A toy robot has a hoop of two soft bands at its back, open at the top. One piece must join the bands' tips and carry the foot of the back plate between them.

Measured from the back plate's bolt, at mid-thickness of this piece:
- the back plate's foot, 3.5 mm thick, lies on top, held by an 8 mm bolt;
- the bands' holes are 51.3 mm to each side and 15.3 mm higher, on faces that stand at 71.5 degrees to the middle. This piece lies inside the bands;
- 8 mm bolts there too, with 14.5 mm heads on the outside of the bands. At all three holes a 13.5 mm square nut bears on this piece.

A lowered arm comes to rest against this piece, so it takes a push of a few newtons from a child's hand and must not hurt the arm. 100,000 a year; other models in the box will use it as a plain strap.

Use elsewhere as a plain strap settles the form: straight and flat, with holes at the middle and 60 mm to each side, which is four steps of the set's 15 mm grid. The child bends the ends up as the bolts go in.

With a 12 mm bend radius, 37.5 mm of flat, 15.0 mm of arc and 7.5 mm of straight end make up the 60 mm and bring the holes to the bands. The stretch at the surface is 1.75/12 = 15%, which suits TPE of 50 Shore D. The same softness cushions the arm that lands on it.

It is 19 mm wide with round ends, and 3.5 mm thick throughout, so that the flat middle gives less under the back plate. A shallow groove rings each hole. The mould is two plates with three core pins.

The part in CadQuery (millimetres):

```python
"""Cross strap, drawn bent as it is fitted, but upside down: its ends turn toward -z.
The origin is the centre of the middle hole, at mid-thickness."""

from math import asin, cos, radians, sin
import cadquery as cq

PITCH = 15
HOLE_D = 8.5
WEB = 2
RIB_H = 1.5
DEPTH = WEB + RIB_H
SOFT_T, SOFT_WEB, LAND_D, MOAT_W = 3.5, 2, 12.5, 1
SQUEEZE = 0.03  # how far a soft face is pressed in where it is bolted to a rigid part; here, at the hip straps that carry the bands
STRAP_W = 19
HIP_STRAP_HOLES, HIP_STRAP_FLAT, HIP_STRAP_R = 70, 8, 15
HIP_STRAP_IN, HIP_STRAP_TWIST = radians(12), radians(30)
BAND_HOLES = 69
BAND_TOP_RUN = 26
BAND_KNEE_R = 30
BAND_TOP_SLOPE = radians(71.5)
CROSS_HOLES, CROSS_R = 8 * PITCH, 12

# The hip strap turns inward behind its front hole; the back band is bolted to its rear hole.
HIP_STRAP_X = 3 * PITCH - DEPTH - SOFT_T / 2 + SQUEEZE
HIP_STRAP_RUN = HIP_STRAP_HOLES - HIP_STRAP_FLAT - HIP_STRAP_R * HIP_STRAP_IN
HIP_STRAP_SHIFT = HIP_STRAP_R * (1 - cos(HIP_STRAP_IN)) + HIP_STRAP_RUN * sin(HIP_STRAP_IN)
BAND_SLOPE = asin(cos(HIP_STRAP_IN) * cos(HIP_STRAP_TWIST))
BAND_SEAT_X = HIP_STRAP_X - HIP_STRAP_SHIFT - SOFT_T * sin(BAND_SLOPE)

# From its lower bolt a back band runs up over a knee to its upper hole.
BAND_LOWER = BAND_HOLES - BAND_TOP_RUN - BAND_KNEE_R * (BAND_TOP_SLOPE - BAND_SLOPE)
BAND_TOP_X = (
    BAND_SEAT_X
    + BAND_LOWER * cos(BAND_SLOPE)
    + BAND_KNEE_R * (sin(BAND_TOP_SLOPE) - sin(BAND_SLOPE))
    + BAND_TOP_RUN * cos(BAND_TOP_SLOPE)
)

# The cross strap hangs between the back bands' upper holes.
s, c, arc = sin(BAND_TOP_SLOPE), cos(BAND_TOP_SLOPE), CROSS_R * BAND_TOP_SLOPE
hole_x = BAND_TOP_X - SOFT_T * s
run = (CROSS_HOLES / 2 - arc + CROSS_R * s - hole_x) / (1 - c)
bend_x = CROSS_HOLES / 2 - arc - run

# The end hole's plane, at mid-thickness, with x toward the strap's tip.
end_plane = cq.Plane(
    origin=(bend_x + CROSS_R * s + run * c, 0, -CROSS_R * (1 - c) - run * s),
    xDir=(c, 0, -s),
    normal=(s, 0, c),
)


def eyelet(plane):
    """What is cut away at a hole: the hole itself, and on both faces the moat that rings its land."""
    web = cq.Workplane(plane).circle(LAND_D / 2 + 2 * MOAT_W).extrude(SOFT_WEB / 2, both=True)
    moats = (
        cq.Workplane(plane)
        .circle(LAND_D / 2 + MOAT_W)
        .circle(LAND_D / 2)
        .extrude(SOFT_T, both=True)
        .cut(web)
    )
    hole = cq.Workplane(plane).circle(HOLE_D / 2).extrude(SOFT_T, both=True)
    return moats.union(hole)


middle = cq.Workplane("XY").box(2 * bend_x, STRAP_W, SOFT_T).cut(eyelet(cq.Plane.XY()))

bend = (
    cq.Workplane("YZ", origin=(bend_x, 0, 0))
    .rect(STRAP_W, SOFT_T)
    .revolve(71.5, (0, -CROSS_R), (1, -CROSS_R))
)

# Round about the end hole
tip = (
    cq.Workplane(end_plane)
    .moveTo(-run, -STRAP_W / 2)
    .lineTo(0, -STRAP_W / 2)
    .threePointArc((STRAP_W / 2, 0), (0, STRAP_W / 2))
    .lineTo(-run, STRAP_W / 2)
    .close()
    .extrude(SOFT_T / 2, both=True)
    .cut(eyelet(end_plane))
)

side = bend.union(tip)

result = middle.union(side).union(side.mirror("YZ"))
```
